On a gantry robot the vertical module travels along the front of a beam; its leads must get to an energy chain behind. This part reaches over and tows the chain. Datum: the module's back face (y to the rear), its middle (x), and its lower screw row (z up).

- Module: M5 threads at x ±16, z 0 and 48, to be tightened with the beam in place.
- Beam: y 105 to 165, with clipped conduits up to z −56.
- Chain end: x 219.5, y 233, with two M5 holes 35 apart along y; the sleeves on it end at z −36.
- A conduit from above ends beside the chain's mouth in an M20 x 1.5 fitting, and needs one clip on the way.
- Chain and leads weigh up to 5 N and start and stop at 3 m/s².
- 120 a year.

The chain's end is about 320 mm from the module, measured diagonally, and a springy arm would let it bob. I cut the bracket by laser from 7.94 mm 5052-H32 plate. With a mean width of 50 mm, 5 N bends it by 5 x 320³/(3 x 70,000 x 2,086) = 0.4 mm; a 3 mm sheet would sag about 18 times as much.

The thick plate also holds five turns of M20 x 1.5, so the conduit fitting screws straight in without a nut.

One bend is enough. Its 12 mm inside radius is one and a half times the thickness, to keep this alloy from cracking. The leg is 60 mm wide and stands up from the arm, so a driver reaches its four screws over the beam.

Seen from above, the arm runs straight for 24 mm and then slants to the chain. It is drilled and tapped in a jig, then anodised.

The model, in CadQuery:

```python
"""Cable bracket. Reaches over the beam, ends the Z conduit and tows the Y chain; its leg stands up, where a driver reaches its screws.

Here z = 0 is the arm's upper face, 28.06 below the lower screw row from which the brief measures; x and y are the brief's."""

import math

import cadquery as cq

CLEAR = {3: 3.4, 4: 4.5, 5: 5.5, 6: 6.6, 8: 9, 20: 20.3, 25: 25.3}  # ISO 273 medium; close for the conduit threads


class Wide:
    """The 110 mm section of X, Y and the support."""
    home, table_top = 95, 105


class Y(Wide):
    chain, chain_at = 25, (370, 128)  # inner width; middle of the bend at home, behind the beam


FOOT_T = 20
Y_START = 74  # the Y housing's face
Z_START = 429  # height of the Z housing's face
CONDUIT = 15  # self-closing woven conduit, 0.5 thick
CLIPS = {CONDUIT: (12, 1.4, 5.3, 15.5, 21.5)}  # width, band, hole, to the screw, to the end
CHAIN_HIGH = 26
CHAIN_R = 65
CHAIN_RUNS, CHAIN_END = (6, 310), (25, 10)  # upper and lower run at home; length of an end link, and its walls
ARM_WIDTH, ARM_LEG, ARM_STRAIGHT, ARM_RIM = 60, 135, 24, 17  # cable bracket
ARM_T, ARM_BEND, ARM_SPACER = 7.94, 12, (5.3, 10, 12)  # its plate, the inside radius of its bend, and the sleeves over the chain
ARM_SCREWS, ARM_CLIP, ARM_CLIP_TURN, ARM_GLAND_GAP = ((52, 100), (-16, 16)), (-8, 116), 30, 26
FOOT_Z = Wide.table_top
BEAM_Z = FOOT_Z + FOOT_T
CHAIN_HALF = CHAIN_R + CHAIN_HIGH / 2
ARM_TOP = BEAM_Z + 2 * CHAIN_HALF + ARM_SPACER[2] + ARM_T
ARM_LINK = (Y.chain_at[0] + CHAIN_RUNS[0] + CHAIN_END[0] / 2 - Y_START - Y.home, Y.table_top + Y.chain_at[1])  # the chain's moving end
ARM_GLAND = (ARM_LINK[0] + CHAIN_END[0] / 2 + ARM_GLAND_GAP, ARM_LINK[1])


def both(half, middle=0):
    return (middle - half, middle + half)


def link_screws(a, middle=0):
    """Across an end link of an energy chain."""
    return both((a.chain + CHAIN_END[1]) / 2, middle)


def arm_holes():
    """In the cable bracket: for the Z body, M5 for the clip, and for the chain's moving end."""
    foot = [(x, Z_START - ARM_TOP - drop) for x in ARM_SCREWS[1] for drop in ARM_SCREWS[0]]
    turn, to_screw = math.radians(ARM_CLIP_TURN), CLIPS[CONDUIT][3]
    clip = (ARM_CLIP[0] + to_screw * math.cos(turn), ARM_CLIP[1] + to_screw * math.sin(turn))
    return foot, [clip], [(ARM_LINK[0], y) for y in link_screws(Y, ARM_LINK[1])]


def arm_outline(front):
    """The cranked strip, seen from above."""
    half, (x, y) = ARM_WIDTH / 2, ARM_GLAND
    back = y + Y.chain / 2 + CHAIN_END[1] + 5
    return [(half, front), (half, ARM_STRAIGHT), (x + ARM_RIM, y - ARM_RIM / 2), (x + ARM_RIM, back), (ARM_LINK[0] - CHAIN_END[0] / 2, back),
            (-half, ARM_STRAIGHT), (-half, front)]


foot, clip, link = arm_holes()
reach = 2 * ARM_LINK[1]
outside = ARM_BEND + ARM_T

# folded plate
bracket = (
    cq.Workplane("YZ", origin=(-ARM_WIDTH, 0, 0))
    .moveTo(0, ARM_LEG)
    .lineTo(0, ARM_BEND)
    .tangentArcPoint((outside, -outside), relative=True)
    .lineTo(reach, -ARM_T)
    .lineTo(reach, 0)
    .lineTo(outside, 0)
    .tangentArcPoint((-ARM_BEND, ARM_BEND), relative=True)
    .lineTo(ARM_T, ARM_LEG)
    .close()
    .extrude(reach)
)
bracket = bracket.intersect(cq.Workplane("XY").polyline(arm_outline(0)).close().extrude(ARM_LEG, both=True))

# holes in the leg
bracket = bracket.cut(cq.Workplane("XZ").pushPoints(foot).circle(CLEAR[5] / 2).extrude(-ARM_T))
bracket = bracket.cut(cq.Workplane("XZ").pushPoints(clip).circle(5 / 2).extrude(-ARM_T))

# holes in the arm
bracket = bracket.cut(cq.Workplane("XY").pushPoints(link).circle(CLEAR[5] / 2).extrude(-ARM_T))
bracket = bracket.cut(cq.Workplane("XY").pushPoints([ARM_GLAND]).circle(20 / 2).extrude(-ARM_T))  # M20 x 1.5 conduit thread

result = bracket
```
